A robot's cable bundle, 9 mm thick, crosses the shoulder joint as a loose coil that winds on a turning drum of 34 mm. This part holds the coil as it opens and closes through 235°.

The datum is the joint axis on the cheek's outside face: x forward, y up, heights outward.

- Bearing flange: 84 mm across, face at height 4; M3 threads on a 75 mm circle at 30°, 150° and 270°; screw heads between them up to 8.
- Fixed collar round the drum: 47 mm across, top at 11. The coil's floor must be level with it.
- Stop block: 60 × 24 mm, centred at (0, −68), top at 11.
- Cover bosses, 22 mm across: (−13, 68), (35, 61), (63, 14), (55, −46), (−59, −39), (−54, 35).
- Cover: inside at about 42.
- The bundle comes from a clip at (−16, −94), centred at about 16.

Smooth inside; 300 a year.

The coil needs all the room it can get, and the bosses leave more height than width. The tray is therefore an oval, 102 × 116 mm inside, with its middle 6 mm below the axis. Its 1.5 mm wall passes every boss.

The floor is 2 mm thick, from 9 to 11. It clears the screw heads by 1 mm and meets the collar's top without a step. The wall rises to 36, short of the cover.

Three feet, 9.5 mm across, reach down to the flange. Their M3 heads sink 1.5 mm below the floor, so the bundle slides over them. A rectangular relief with 0.5 mm of clearance lets the stop block in under the wall.

The bundle enters through a gate in the lower wall, 40 × 13 mm with round corners, set to the clip's side so that it runs in without a kink.

An oval with feet, gate and relief would need a complicated mould. At 300 a year it is printed in PA12 powder and tumbled, because a rough wall would wear the wires.

CAD program (build123d, mm):

```python
"""J2 coil tray."""

import math
from typing import NamedTuple
from build123d import *

class Stop(NamedTuple):
    """A pin in a joint's near cheek, at radius and angle from the axis. It runs in an arc groove of the link, which has room for a buffer of that length in each end."""
    radius: float
    angle: float
    pin: float
    wide: float
    deep: float
    buffer: float


class Coil(NamedTuple):
    """The harness's way across a joint: the angles of the guide's window and tie, the height of its drum, how far the coil is wound as drawn,
    its free length, and the half axes and the middle of its oval tray."""
    window: float
    tie: float
    end: float
    wound: int
    length: float
    tray: tuple
    middle: tuple

    @property
    def hand(self):
        return 1 if self.wound > 0 else -1


def polar(centre, r, angle, rv=None):
    return centre[0] + r * math.cos(math.radians(angle)), centre[1] + (rv or r) * math.sin(math.radians(angle))


def ring(centre, d, count, start=0):
    return [polar(centre, d / 2, start + 360 * k / count) for k in range(count)]


J1 = ORIGIN = (0, 0)
CLEARANCE = {3: 3.4, 4: 4.5, 5: 5.5, 6: 6.6, 8: 9, 10: 11}
HEAD = {3: 5.5, 4: 7, 5: 8.5, 6: 10, 8: 13}
PIN_BUFFER = dict(long=25, wide=20, high=12, seat=18, sunk=3)
STOPS = {"J2": Stop(68, 270, 22, 23, 13, PIN_BUFFER["long"]), "J3": Stop(56, 270, 22, 23, 13, PIN_BUFFER["long"]), "J5": Stop(35, 180, 12, 11, 4, 0)}
PIN_FLANGE = dict(long=60, wide=24, thick=11, screws=44, grip=5)
COILS = {"J2": Coil(75, 115, 40, 440, 330, (51, 58), (0, -6)), "J3": Coil(185, 70, 36, -445, 347, (44, 57), (2, -7))}
TRAY_WALL, TRAY_LOWER, TRAY_FOOT, TRAY_GRIP, TRAY_GATE = 1.5, 4, 9.5, 2.5, (40, 13)
GUIDE_WALL = 2
ROPE = 9
COIL_FLOOR = 11
PRINT_PLAY = 0.2
JOURNAL_THICK = 4
JOURNAL_CIRCLE = 75
JOURNAL_BORE = 43


def tray_feet(centre):
    return ring(centre, JOURNAL_CIRCLE, 3, 30)


joint = "J2"

coil, feet, head = COILS[joint], tray_feet(ORIGIN), HEAD[3] + 1
with BuildPart() as tray:
    with BuildSketch(Plane.XY.offset(COIL_FLOOR - GUIDE_WALL)):
        with Locations(coil.middle):
            Ellipse(*(r + TRAY_WALL for r in coil.tray))
        Circle(JOURNAL_BORE / 2 + 2 + PRINT_PLAY, mode=Mode.SUBTRACT)
    extrude(amount=coil.end - TRAY_LOWER - COIL_FLOOR + GUIDE_WALL)
    with BuildSketch(Plane.XY.offset(COIL_FLOOR)):
        with Locations(coil.middle):
            Ellipse(*coil.tray)
    extrude(amount=coil.end, mode=Mode.SUBTRACT)
    with BuildSketch(Plane.XZ):  # gate for the rope from the clip
        with Locations((coil.hand * (ROPE - TRAY_GATE[0]) / 2, COIL_FLOOR + TRAY_GATE[1] / 2)):
            RectangleRounded(*TRAY_GATE, ROPE / 2)
    extrude(amount=2 * coil.tray[1], mode=Mode.SUBTRACT)
    with Locations((*polar(ORIGIN, STOPS[joint].radius, STOPS[joint].angle), 0)):  # room for the stop pin's flange
        Box(PIN_FLANGE["long"] + 1, PIN_FLANGE["wide"] + 1, 2 * PIN_FLANGE["thick"] + 1, mode=Mode.SUBTRACT)
    with BuildSketch(Plane.XY.offset(JOURNAL_THICK)):
        with Locations(*feet):
            Circle(TRAY_FOOT / 2)
    extrude(amount=COIL_FLOOR - GUIDE_WALL - JOURNAL_THICK)
    with Locations(*((*foot, COIL_FLOOR) for foot in feet)):
        CounterBoreHole(CLEARANCE[3] / 2, head / 2, COIL_FLOOR - JOURNAL_THICK - TRAY_GRIP)

result = tray.part
```
